- Clamps a rubber dust skirt, 4 mm thick and 290 long, on the outside of a flat steel wall beside a sweeping roller.
- Datum: midway between the two upper screws.
- Four M5 button-head screws: at ±110 along on the datum's level, and at ±45 along, 18 below it.
- The roller's arm moves just outside the wall. At its lowest, its level underside is 7.8 below the datum, from 74 ahead to 33 behind.
- A guard plate on that arm passes 10.5 mm from the wall, in front of the lower screws. The arm has 1.5 mm of side float, which can bring the plate to 9 mm from the wall.
- One design for both sides of the machine.
- Wet concrete dust and flying grit.
- 300 a year.

The strip has to press the rubber evenly, yet stay out of the way of an arm that comes down into its line. A straight strip through the upper screws would be hit. This one dips by 18 mm in the middle, following the lower screws, with 45° flanks. In the dip its top edge lies 10 mm below the datum, which leaves 2.2 mm under the arm. The dip is symmetrical, so the same strip serves both sides.

It is laser-cut from 2 mm S235 and zinc-plated, with no bends. The thickness comes from the guard plate: 4 mm of rubber, 2 of strip and 2.75 of screw head make 8.75, of the 9 that remain when the arm has floated inward. That leaves only 0.25, so neither the rubber, the strip nor the heads may be thicker. The strip is 16 mm wide throughout, wider than the 9.5 mm heads, and 280 long, so that the rubber shows 5 mm at each end. The holes are 5.5 mm.

The part in OpenSCAD (millimetres):

```openscad
// Side strip.

$fn = 96;
eps = 0.01;

CLEAR_5 = 5.5;  // clearance hole for M5

STRIP_T = 2;
STRIP_W = 16;
SKIRT_DIP = 18;  // a side skirt's top edge dips under the roller's arm
SKIRT_DIP_HALF = 80;
SKIRT_SCREWS = [[-110, 0], [110, 0], [-45, -SKIRT_DIP], [45, -SKIRT_DIP]];  // about the datum, midway between the two upper screws

function unit(v) = v / norm(v);
function reverse(list) = [for (k = [len(list) - 1 : -1 : 0]) list[k]];

// Arc that rounds the corner at p, between its neighbours
function rounded_corner(before, p, after, r) =
    let (
        a = unit(before - p),
        b = unit(after - p),
        half = acos(a * b) / 2,
        run = r / tan(half),
        centre = p + unit(a + b) * r / sin(half),
        from = p + a * run - centre,
        to = p + b * run - centre,
        start = atan2(from[1], from[0]),
        sweep = atan2(cross(from, to), from * to),
        steps = ceil($fn * abs(sweep) / 360)
    )
    [for (i = [0 : steps])
        let (angle = start + sweep * i / steps)
        centre + r * [cos(angle), sin(angle)]];

// Lines through corners [u, v, r], each rounded by r
function contour(points) =
    let (n = len(points), xy = [for (p = points) [p[0], p[1]]])
    [for (k = [0 : n - 1])
        each rounded_corner(xy[(k + n - 1) % n], xy[k], xy[(k + 1) % n], points[k][2])];

// An edge of a side skirt or its strip, from left to right, v above the upper screws
function dipped_edge(half, v) =
    let (
        inner = SKIRT_DIP_HALF - v * tan(22.5),
        outer = inner + SKIRT_DIP
    )
    [
        [-half, v, 2], [-outer, v, 8], [-inner, v - SKIRT_DIP, 8],
        [inner, v - SKIRT_DIP, 8], [outer, v, 8], [half, v, 2]
    ];

module holes(d, depth, at) {
    for (p = at)
        translate([p[0], p[1], -eps])
            cylinder(d = d, h = depth + 2 * eps);
}

// A skirt or its clamp strip
module strip(outline, t, screw_places) {
    difference() {
        linear_extrude(height = t)
            polygon(contour(outline));
        holes(CLEAR_5, t, screw_places);
    }
}

module side_strip() {
    strip(
        concat(dipped_edge(140, STRIP_W / 2), reverse(dipped_edge(140, -STRIP_W / 2))),
        STRIP_T,
        SKIRT_SCREWS
    );
}

side_strip();
```
